Inside a welding positioner's square column, the front wall must not dish where a drive or a bearing housing is attached. This part backs that wall from within, against a push of about 5 kN. The column is a 200 x 200 x 8 mm tube: nominally 184 mm inside but up to 2 mm less, with 8 mm inside corner radii and a raised weld seam down the middle of the back wall. The part slides in from the open top and can be fixed only through 16 mm holes in the two side walls, 25 mm either side of the column's middle. A hand must still be able to pass it. Yearly need: 160.

The part is a flat plate that works in its own plane, so 7.94 mm of S355 is ample. Centred behind a 16 mm hole, its edge gives a plug weld about 8 mm to take hold on; the 4 mm of hole above and below it is open to the column's inside.

It is 181 mm square, so it enters a tube at the small end of its tolerance. In a nominal tube that leaves 1.5 mm at each side, which the plug welds bridge. It is pushed hard against the front wall before welding, since a gap there would let the wall move before the plate took load; the slack goes to the back.

The corners are clipped by 15 mm to miss the tube's inside radii, and a notch 24 mm wide and 4 mm deep clears the seam. A 110 mm hole in the middle lets a hand through. Laser cutting makes the whole outline in one operation, with no machining.

The model, in build123d:

```python
"""Diaphragm. It is set hard against the wall that faces the work, and plug welded through both sides."""

from build123d import *

COLUMN = 200
COLUMN_WALL = 8
PLATE_T = 7.94
INSERT_GAP, SEAM_NOTCH = 1.5, (24, 4)       # the diaphragms clear an EN 10219 tube at its smallest, and its seam
INSERT = COLUMN - 2 * (COLUMN_WALL + INSERT_GAP)
DIAPHRAGM_CORNER = 15
HAND_HOLE = 110

with BuildPart() as plate:
    with BuildSketch() as outline:
        Rectangle(INSERT, INSERT)
        chamfer(outline.vertices(), DIAPHRAGM_CORNER)
        with Locations((0, -INSERT / 2)):
            RectangleRounded(SEAM_NOTCH[0], 2 * SEAM_NOTCH[1], 3, mode=Mode.SUBTRACT)
    extrude(amount=PLATE_T)
    Hole(HAND_HOLE / 2)

result = plate.part
```
